- Carries the turn of a hand crank to two gears, one in each leg of a bench, so that both ends of the top rise together.
- Datum: the shaft's left end, flush with the end of the bench top. It mustn't stick out past that, nor past the right-hand frame bracket at 1,174 mm.
- Crank: a hexagon socket, 9.6 mm across flats, from 6 to 25.5 mm. It pulls off by hand and is held by a bought M4 x 9 spring plunger, whose ball must stand proud at 4.7 mm.
- Gears: hexagon bores, 9.7 mm across flats and 15 mm long, starting at 77.6 and 1,129.6 mm. They slide a little along the shaft.
- Two locking collars with 9.8 mm hexagon bores, centred at 45 and 1,155 mm.
- Torque: 1.4 N m to the far gear in use, 20 N m when cranked against a stop.
- Garage air; 5,000 a year.

All the bores are hexagons, so the shaft is a length of drawn hexagon bar, 9.525 mm across flats, with one section from end to end. It is sawn to 1,172 mm, which stops 2 mm short of the right bracket's face.

I take alloy steel 42CrMo4 as sold at about 30 HRC, so that the corners resist rounding in the loose bores. At 20 N m the shear is 20,000 / (0.188 x 9.525³) = 123 MPa. In normal use the far gear lags by only about 1.1° over 1,052 mm. Zinc plating keeps off rust.

The only machining is an M4 thread through two opposite flats, 4.7 mm from the left end. The bar is just thicker than the plunger is long, so the plunger fits inside it and can be set with a key from the far side. Nearly all of the hole lies outside the crank's socket, so it hardly weakens the driven length.

The part in CadQuery (millimetres):

```python
"""Sync shaft."""

import math

import cadquery as cq

TOP_L = 1200
M4 = 4
BRACKET_X = 574
HEX = 9.525
CRANK_X = -634
CRANK_HUB_L = -CRANK_X - BRACKET_X - 0.5
SOCKET_L = 19.5
DETENT_X = CRANK_X + CRANK_HUB_L - SOCKET_L - 1.3
SET_TURN = 210
SHAFT_X = -TOP_L / 2
SHAFT_L = BRACKET_X - 2 - SHAFT_X


def set_hole(z):
    """A workplane on the bar's axis, z from its left end, that faces a flat; for the plunger's hole."""
    turn = math.radians(SET_TURN)
    return cq.Workplane(
        cq.Plane(
            origin=(0, 0, z),
            xDir=(0, 0, -1),
            normal=(math.cos(turn), math.sin(turn), 0),
        )
    )


part = cq.Workplane("XY").polygon(6, HEX / math.cos(math.pi / 6)).extrude(SHAFT_L)
part = part.cut(
    set_hole(DETENT_X - SHAFT_X).circle(M4 / 2).extrude(HEX, both=True)
)

result = part
```
